This cover closes the gearbox that turns a robot vacuum cleaner's side brush, and carries the motor. With the origin on the brush's axis, at the case's rim (x along the case, z up, mm), the rim is a slot shape with end centres at x 0 and 34, outer radius 19.5 and wall 1.3, and takes 2.6 mm screws at x -22 and 56. At x 0 a 3.6 mm spindle turns, with its 4.1 mm shoulder at z -2.8 and end at z -0.4; at x 19.5 stands a 2 mm pin up to z 2.5, with a gear whose top is at z -3.1; at x 39 sits a 24.4 mm motor, shaft down, with a 6 mm boss 1.2 high and two M2 threads 17 apart across x. Pressing the brush on pushes the spindle up with some 30 N; hair and dust surround the greased box, and 200,000 are made yearly.

Three shafts must keep their distances, so one moulded plate in PA6 locates them all and also serves as a greased bearing.

The plate is 1.5 mm thick. A lip 2.8 mm deep fits inside the case's wall with 0.06 mm of room, which lines the shafts up; it stops 0.3 mm above the gear.

At x 0 a boss with a 3.8 mm bore takes the spindle. The bore's 45° lead-in is 4.4 mm wide at the mouth, so the 4.1 mm shoulder passes the boss's end face and lands on the lead-in after rising 0.34 mm. There it takes the 30 N push, at some 3 N per mm of the shoulder's edge, which both plastics bear; the spindle's end stays clear of the bore's floor. Two ribs 3 mm high run past that boss, one on each side, and make the plate about four times as stiff. They stop 2 mm short of the motor.

A second boss holds the pin's top in a blind hole, so it can't climb out. The motor's boss drops into a 6.1 mm hole, and two 2.3 mm holes pass its screws.

CAD program (CadQuery, mm):

```python
"""Brush case cover. Here z is measured from the floor that the robot stands on, so the case's rim lies at z 29.5."""

import math
import cadquery as cq

THIN = 1.5
DRAFT, FINE = 1, 0.6  # draft of walls, and of ribs and bosses
PLAY = 0.2  # between moulded faces that slide
CLEAR = 2.9
EAR = 7.6
LEAD_IN = 0.3
PIN_D = 2
MODULE = 0.5
BRUSH_TEETH = (12, 66)
BRUSH_PITCH = MODULE * sum(BRUSH_TEETH) / 2
BRUSH_CASE, BRUSH_CASE_TOP = (34, 19.5), 29.5  # between the ends' centres, their radius
CLUSTER_Z = (23.9, 26.4)
BRUSH_PIN = (18, 14)
BRUSH_SCREWS = ((-22, 0), (56, 0))
CAN_D = 24.4
CAN_BOSS = (6, 1.2)
CAN_SCREWS = 17


def level(z):
    return cq.Workplane("XY", origin=(0, 0, z))


def boss(x, root, end, d):
    """A boss of diameter d at its free end."""
    return level(end).pushPoints([(x, 0)]).circle(d / 2).extrude(root - end, taper=-FINE)


def bore(x, d, mouth, floor):
    """A straight hole with a lead-in at its mouth."""
    return (
        cq.Workplane("XZ")
        .polyline([
            (0, mouth),
            (d / 2 + LEAD_IN, mouth),
            (d / 2, mouth + LEAD_IN),
            (d / 2, floor),
            (0, floor),
        ])
        .close()
        .revolve(360, (0, 0), (0, 1))
        .translate((x, 0, 0))
    )


def brush_plan(z, inset=0):
    width = 2 * (BRUSH_CASE[1] - inset)
    return level(z).pushPoints([(BRUSH_CASE[0] / 2, 0)]).slot2D(BRUSH_CASE[0] + width, width)


foot, top, motor = BRUSH_CASE_TOP, BRUSH_CASE_TOP + THIN, 2 * BRUSH_PITCH

cover = (
    brush_plan(foot)
    .extrude(THIN, taper=DRAFT)
    .pushPoints([(x - math.copysign(2, x), y) for x, y in BRUSH_SCREWS])
    .slot2D(4 + EAR - 1, EAR - 1)
    .extrude(THIN, taper=DRAFT)
)

# centres it in the case
lip = (
    brush_plan(foot, 1.36)
    .extrude(-2.8, taper=DRAFT)
    .faces("<Z")
    .edges()
    .chamfer(0.4)
    .cut(brush_plan(foot - 2.8, 2.4).extrude(2.8, taper=DRAFT))
)

# ribs against the push on the brush
rib_start, rib_end = -17, motor - CAN_D / 2 - 2
ribs = (
    level(top)
    .pushPoints([((rib_start + rib_end) / 2, y) for y in (-4.5, 4.5)])
    .rect(rib_end - rib_start, 1.2)
    .extrude(3, taper=FINE)
)

pin_boss = (
    level(top)
    .pushPoints([(BRUSH_PITCH, 0)])
    .circle(4.6 / 2)
    .extrude(sum(BRUSH_PIN) + 1.2 - top, taper=FINE)
)

cover = (
    cover.union(lip)
    .union(ribs)
    .union(boss(0, foot, CLUSTER_Z[1] + 0.5, 6.6))
    .union(boss(BRUSH_PITCH, foot, CLUSTER_Z[1] + PLAY, 4.6))
    .union(pin_boss)
    .cut(bore(0, 3.6 + PLAY, CLUSTER_Z[1] + 0.5, foot + 0.4))
    .cut(bore(BRUSH_PITCH, PIN_D + 0.04, CLUSTER_Z[1] + PLAY, sum(BRUSH_PIN) + 0.1))
)

holes = (
    level(foot)
    .pushPoints([(motor, 0)])
    .circle((CAN_BOSS[0] + 0.1) / 2)
    .pushPoints([(motor, way * CAN_SCREWS / 2) for way in (-1, 1)])
    .circle(2.3 / 2)
    .pushPoints(BRUSH_SCREWS)
    .circle(CLEAR / 2)
    .extrude(THIN)
)

result = cover.cut(holes)
```
